Four 30 mm chromed posts carry the lifting beams of a pallet robot up through its top frame. Design the guide for one post; 240 a year.

Heights are from the frame's top face. The frame is 8 mm thick, with a 46 mm hole at the post and four M5 threads on a 64 mm circle. The post travels 60 mm. The plate on its top comes down to 77 mm at the lowest.

Use two bushes of 30 × 34 × 20 mm and a 30 × 40 mm wiper, 7 mm high with its lip, since the lift stands over wet, dusty floors.

In an emergency stop each post takes 225 N sideways, 154 mm up. All four posts are fixed to one welded carriage, so expect each to stand up to 1 mm away from its hole's centre.

A sideways force high on the post is best held by bushes set far apart. The housing therefore uses the height there is: from the frame's underside at -8 mm to 75 mm, 2 mm short of the plate at its lowest. The bushes' centres are 53 mm apart. The upper one takes 225 × 151 / 53 = 640 N, about 1.1 MPa.

It is turned from aluminium 6061-T6 bar. Both bush seats (34 mm) and the wiper's seat (40 mm) are bored in one chucking, so they share an axis and the post does not bind.

The posts' positions vary, so the housing must find its own. Its 44 mm spigot has 1 mm of room all round in the frame's hole, and the 7 mm holes in its 78 mm flange let the M5 screws shift by as much. It settles on the post first and is tightened afterwards, with washers over the wide holes.

The aluminium is left bare.

CAD program (build123d, mm):

```python
"""Guide housing."""

import math
from build123d import *

DECK_Z = 290
DECK_T = 3
BEAM_T = 3
BEAM_TOP = 381
TOP_T = 8
OVERRUN = 2
FLANGE_D = 78
FLANGE_T = 8
FLANGE_PCD = 64
BEAM_PAD_T = 12
POST_TOP = BEAM_TOP - BEAM_T - BEAM_PAD_T
GUIDE_Z = DECK_Z - DECK_T
GUIDE_LOW, GUIDE_HIGH, GUIDE_SPIGOT, GUIDE_FLOAT = -TOP_T, POST_TOP - 2 * OVERRUN - GUIDE_Z, 44, 2
CUT = Mode.SUBTRACT


def ring(d, count, start=45):
    return [(d / 2 * math.cos(a), d / 2 * math.sin(a)) for a in (math.radians(start + 360 * k / count) for k in range(count))]


def bosses(points, d, height, plane=Plane.XY, mode=Mode.ADD):
    with BuildSketch(plane) as circles:
        with Locations(*points):
            Circle(d / 2)
    extrude(circles.sketch, amount=height, mode=mode)


def holes(points, d, depth, plane=Plane.XY):
    bosses(points, d, depth, plane, CUT)


def turned(profile, plane=Plane.XY, mode=Mode.ADD):
    """Revolves a profile of (diameter, z) about the plane's z."""
    with BuildSketch(Plane(plane.origin, plane.x_dir, -plane.y_dir)) as section:
        Polygon(*[(d / 2, z) for d, z in profile], align=None)
    revolve(section.sketch, Axis(plane.origin, plane.z_dir), mode=mode)


GUIDE = [(46, GUIDE_HIGH), (48, GUIDE_HIGH - 1), (48, FLANGE_T + 1), (50, FLANGE_T), (FLANGE_D - 1, FLANGE_T), (FLANGE_D, FLANGE_T - 0.5), (FLANGE_D, 0), (GUIDE_SPIGOT, 0), (GUIDE_SPIGOT, GUIDE_LOW + 1), (GUIDE_SPIGOT - 2, GUIDE_LOW)]
GUIDE_BORE = [(41, GUIDE_HIGH), (40, GUIDE_HIGH - 0.5), (40, GUIDE_HIGH - 8), (35, GUIDE_HIGH - 8), (34, GUIDE_HIGH - 9), (34, GUIDE_LOW)]
GUIDE_HOLE = 5 + GUIDE_FLOAT  # the housing finds its place on the post before it is screwed down

with BuildPart() as housing:
    turned(GUIDE + GUIDE_BORE[::-1])
    holes(ring(FLANGE_PCD, 4), GUIDE_HOLE, FLANGE_T)

result = housing.part
```
